The last gear of a sweeping roller's drive also has to carry and turn the roller's end. The owner takes the roller out by tipping its far end down, so the coupling must let go without tools.

z starts at the gear case's inner floor; the roller is on the negative side.
1. Input: a nylon gear with 26 teeth, module 0.6 and shift -0.3, centres 16.8 mm apart, at z = 4.6 to 8.2. Ratio 30:26.
2. Ball bearing 8 x 16 x 5 mm at z = -0.8 to 4.2.
3. A fixed stub on the lid, 3.4 mm in diameter, from z = 4.6 to 8.35, steadies the outer end.
4. The roller's end face is at z = -2.8. It has a hexagon socket, 6.8 mm across flats and 5.4 mm deep.
5. The room round the gear has a radius of 10.3 mm.
6. 0.06 N m steady, 0.1 N m peak, 1,200 rpm, with hair and dust outside the case.
7. 300,000 pieces a year.

Tipping the roller out is what shapes this gear. A straight hexagon would jam in its socket as soon as the roller tilts. So only the first 1.6 mm of the key is full size, 6.6 mm across flats, and carries the torque. Beyond that it tapers at 13 degrees for 3.4 mm. Once the socket has slid off the short band, the taper lets it swing, and it also guides the roller back on.

The band is enough: the socket's flats push on its corners with a lever of only 1.7 mm, so 0.1 N m makes 58 N, about 10 N at each of the six.

The piece is acetal, because its partner is nylon, and moulded in one with its shaft. Thirty teeth with a shift of +0.3 keep the 16.8 mm centres, and their tips stay 0.5 mm inside the room. The bearing is pressed on an 8.08 mm seat against a small shoulder beside the teeth. A blind bore from the gear end keeps the shaft's wall near 2.3 mm and leaves about 1.6 mm under the key's flats; the toothed disc is solid, 3.6 mm thick. The bore's 3.6 mm mouth turns on the lid's stub.

CAD program (CadQuery, mm):

```python
"""Roller gear."""

from math import acos, cos, degrees, pi, radians, sin, sqrt, tan
import cadquery as cq


def polar(r, angle):
    return r * cos(radians(angle)), r * sin(radians(angle))


THIN = 1.8
DRAFT = 0.6
PLANE_A = (0.6, 4.2)
PLANE_B = (4.6, 8.2)
SHIFT = 0.3
BACKLASH = 0.07
PRESS = 0.04  # on the radius of the bearing's seat
FIRST = (0.5, 12, 36)
ROLLER_STAGES = [FIRST, (0.6, 14, 26), (0.6, 26, 30)]
ROLLER_X = (-82, 90.5)
TUNNEL_X = (-83, 95.5)


def level(z):
    return cq.Workplane("XY", origin=(0, 0, z))


def hexagon(flats, z):
    return level(z).polygon(6, 2 * flats / sqrt(3))


def teeth(module, count, shift, z):
    """A 20 degree involute gear with a tooth on +x."""
    pitch = module * count / 2
    base, tip, root = pitch * cos(radians(20)), pitch + module * (1 + shift), pitch - module * (1.25 - shift)
    involute = lambda r: tan(acos(min(base / r, 1))) - acos(min(base / r, 1))
    half = lambda r: degrees((module * (pi / 2 + 2 * shift * tan(radians(20))) - BACKLASH) / (2 * pitch) + involute(pitch) - involute(r))
    middle = (max(root, base) + tip) / 2
    profile = level(z).moveTo(*polar(root, -half(root)))
    for k in range(count):
        angle = 360 * k / count
        if k:
            profile = profile.lineTo(*polar(root, angle - half(root)))
        profile = (
            profile.threePointArc(polar(middle, angle - half(middle)), polar(tip, angle - half(tip)))
            .lineTo(*polar(tip, angle + half(tip)))
            .threePointArc(polar(middle, angle + half(middle)), polar(root, angle + half(root)))
        )
    return profile.close()


ROLLER_KEY = 6.6
ROLLER_KEY_BAND = 1.6


def make_roller_gear():
    face = TUNNEL_X[0] - THIN - ROLLER_X[0]
    module, _, count = ROLLER_STAGES[2]
    gear = teeth(module, count, SHIFT, PLANE_B[0]).extrude(PLANE_B[1] - PLANE_B[0])
    collar = level(PLANE_A[1]).circle(5).extrude(PLANE_B[0] - PLANE_A[1])
    seat = level(face).circle(4 + PRESS).extrude(PLANE_A[1] - face)
    key = hexagon(ROLLER_KEY, face).extrude(-ROLLER_KEY_BAND, taper=DRAFT)
    # tapered, so that the roller tilts out by its idle end
    tip = hexagon(ROLLER_KEY - 0.1, face - ROLLER_KEY_BAND).extrude(ROLLER_KEY_BAND - 5, taper=13)
    bore = level(PLANE_A[1]).circle(1.8).extrude(PLANE_B[1] - PLANE_A[1])
    pocket = level(PLANE_A[1]).circle(1.7).extrude(face - 2 - PLANE_A[1], taper=DRAFT)
    return gear.union(collar).union(seat).union(key).union(tip).cut(bore).cut(pocket)


result = make_roller_gear()
```
